A sliding oven door hangs from this upright body, which rolls along the housing's side. Measured back from the housing's front face, out from its side wall and up from the rail's centre, the hinge axis is at 29 mm forward and 53 mm out. The hinges mount across the body's ends, at 63 mm below and 624 mm above the rail; the upper one needs a block 28 mm wide let in from 618 mm up, reaching back to 52 mm, with 4 mm for setting. Each hinge can bring 3.3 kN. The rollers' 8 mm mounting plate, reaching 182 mm back, lies 24 to 32 mm out. Two more rollers, on a 6 mm plate welded across the body from 602.5 mm up, run in a track under the housing's lid and hold the body's top in line. As the body moves, a pad (up to 40 mm out, 557 to 577 up) must pass its front, and a stop (32 mm out, 122.5 to 151.5 up) must enter its rear by 4 mm. Wet kitchen; 800 a year.

The body has to join two hinges nearly 700 mm apart to rollers at its foot and top without twisting, and look clean from outside. A folded channel gives one smooth outer face, with the open side towards the wall for the plates that are welded across it. The roller plate closes the section only up to 65 mm above the rail. From there to the plates at the top the channel stays open and twists easily, so the upper hinge's turning load has to go through those plates into the track, not down the channel. It is 192 mm long, 34 mm deep and 687 mm high, in 2 mm 304 stainless, laser cut and folded along two edges.

The flanges end 24 mm from the wall, level with the roller plate. A notch in the front flange passes the pad with 3 mm in depth and 4 mm above and below; one in the rear flange passes the stop with 4 mm all round. The top front corner is cut away from 616 mm up, as far back as 56 mm, so that the upper hinge block can sink in and be shifted.

CAD program (CadQuery, mm):

```python
"""Carriage. x runs back from the housing's front face; y = 0 is its side wall, with -y outward; the rail's centre is at z = 832."""

import cadquery as cq

FRAME_T = 2
PLATE_T = 6
ROOF_Z = 1460
STOP_Z = 969
STOP_W = 29
STOP_H = 32
STOP_PASS = 4
INNER_PAD_Z = 1399
INNER_PAD_T = 20
PAD_GAP = 2
CARRIAGE_X, CARRIAGE_Y, CARRIAGE_Z = (-8, 184), (-58, -24), (769, 1456)
DOOR_X = (-62, -18)
HINGE_X = -29
HINGE_Y = -53
BRACKET_END = 52
HINGE_SLOT = 4
BLOCK_T = 12
INNER_PAD_Y = HINGE_Y + DOOR_X[1] - HINGE_X + PAD_GAP
UPPER_BLOCK_Z = CARRIAGE_Z[1] + PLATE_T - BLOCK_T


def block(lo, hi):
    size = [b - a for a, b in zip(lo, hi)]
    return cq.Workplane("XY", origin=lo).box(*size, centered=False)


def window(origin, w, h, r, reach=3):
    return cq.Workplane("YZ", origin=origin).rect(w, h).extrude(reach, both=True).edges("|X").fillet(r)


def pan(lo, hi, t):
    """A sheet on the right side of the box lo..hi, with flanges folded along the front and rear."""
    outside = block(lo, hi).edges("|Z and <Y").fillet(2 * t)
    inside = block((lo[0] + t, lo[1] + t, lo[2]), (hi[0] - t, hi[1], hi[2])).edges("|Z and <Y").fillet(t)
    return outside.cut(inside)


result = (
    pan(*zip(CARRIAGE_X, CARRIAGE_Y, CARRIAGE_Z), FRAME_T)
    .cut(window((CARRIAGE_X[0], 0, INNER_PAD_Z), 6 - 2 * INNER_PAD_Y, INNER_PAD_T + 8, 3))  # passes the inner pad
    .cut(window((CARRIAGE_X[1], 0, STOP_Z), 2 * (STOP_H + STOP_PASS), STOP_W + 2 * STOP_PASS, 3))  # passes the rear stop
    .cut(block((CARRIAGE_X[0], CARRIAGE_Y[0], UPPER_BLOCK_Z - 2), (BRACKET_END + HINGE_SLOT, 0, ROOF_Z)))  # takes the upper block
)
```
